Seven identical distance pieces go into each printer, 1,400 a year. Four hold a 1.2 kg stepper motor above its bearing housing, leaving 38 mm for a shaft coupling. Three hold the filament feeder 38 mm in front of the head's back plate, with the feed motors in the gap.

An M4 screw runs the length of each one and clamps it with about 4 kN. The tightest neighbour is a feed motor's flat side, 6 mm from the screw's axis. The big motor gives up to 2 N m, on screws 33 mm from its shaft. Both places are in a 70 °C chamber, and four of a set must hold the motor square to its shaft.

The clamping screw sets the section, since the motor's torque adds only 2 / 0.033 / 4 = 15 N sideways at each post. I take 9 mm aluminium bar with a 4.5 mm hole. That leaves 1.5 mm to the feed motor. On the end face, between its chamfers, 4 kN gives 4000 / 35.8 = 112 MPa, which 6061-T6 carries well below yield.

Each post is 38 mm long, the gap that both places ask for, so one part number serves all seven. What matters is equal length and square ends, because a short one would tilt the motor. Turning from drawn bar faces both ends true to the bore and suits 1,400 pieces a year. The bar's own surface can stay as the outside.

The ends have 0.3 mm chamfers round the outside, so no burr there lifts the post off its seat. A drilling burr on a sharp mouth of the hole still could, so both mouths have a 0.25 mm chamfer. The hole is plain, and the screw's thread is in the neighbour.

CAD program (FreeCAD, mm):

```python
"""Post."""

import FreeCAD as App
import Part
from FreeCAD import Vector

POST_L = 38


def turned(profile):
    """A body of revolution about z through (radius, z)."""
    points = [Vector(r, 0, z) for r, z in profile]
    face = Part.Face(Part.makePolygon(points + points[:1]))
    return face.revolve(Vector(0, 0, 0), Vector(0, 0, 1), 360)


def make_post():
    return turned([(2.25, 0.25), (2.5, 0), (4.2, 0), (4.5, 0.3), (4.5, POST_L - 0.3), (4.2, POST_L), (2.5, POST_L), (2.25, POST_L - 0.25)])  # no burr at either edge of the seats


result = make_post()
Part.show(result)
```
